At the front of each rubber track the belt turns round a wheel. Please design its disc; hub and bearings exist. The hub is a steel cylinder of 84 mm diameter and 170 mm length, and the disc sits at its middle.

The wheel's axis is 215 mm above ground and the belt is 50 mm thick. Inside, the belt has two rows of guide horns, 32 mm high, with 34 mm between their roots. The disc runs between them and must not rub. Along this middle strip the belt has openings 44 mm long at a pitch of 72 mm.

When a stone jams in the track, the wheel is pressed with 85 kN. Normal running is 7 km/h in mud and stones. Weight at the machine's nose is unwelcome. 120 a year.

215 mm of axis height less 50 mm of belt gives the radius, 165 mm. The horns give the thickness. A disc of 25 mm leaves 4.5 mm on each side of the 34 mm lane, and it rolls on the 28 mm of belt between openings.

I cut it from S355 plate by laser. A casting would need a pattern for 120 pieces a year, and S355 welds straight to the hub. The bore is 84.4 mm, so the hub slips in before welding.

Six holes of 52 mm on a 196 mm circle take out 2.5 kg. They leave 41 mm of solid rim outside and 30 mm round the hub. Between neighbouring holes there are 46 mm. If a single one of these spokes took all 85 kN, it would see 85,000 / (46 × 25) = 74 MPa, so the holes cost no useful strength.

CAD program (build123d, mm):

```python
"""Idler wheel."""

import math
from build123d import *

PLAY = 0.4  # of a cut hole round what is welded or pinned in it
IDLER_R = 165
IDLER_T = 25
IDLER_HUB_D, IDLER_HOLES = 84, (6, 52, 98)  # lightening holes: count, diameter, radius


def polar(r, angle, centre=(0, 0)):
    return (centre[0] + r * math.cos(math.radians(angle)), centre[1] + r * math.sin(math.radians(angle)))


def ring(diameter, count, start=0, centre=(0, 0)):
    return [polar(diameter / 2, start + 360 * k / count, centre) for k in range(count)]


def holes(points, diameter):
    """Round holes in the sketch that is being drawn."""
    with Locations(*points):
        Circle(diameter / 2, mode=Mode.SUBTRACT)


with BuildPart() as part:
    with BuildSketch():
        Circle(IDLER_R)
        Circle(IDLER_HUB_D / 2 + PLAY / 2, mode=Mode.SUBTRACT)
        holes(ring(2 * IDLER_HOLES[2], IDLER_HOLES[0]), IDLER_HOLES[1])
    extrude(amount=IDLER_T / 2, both=True)

result = part.part
```
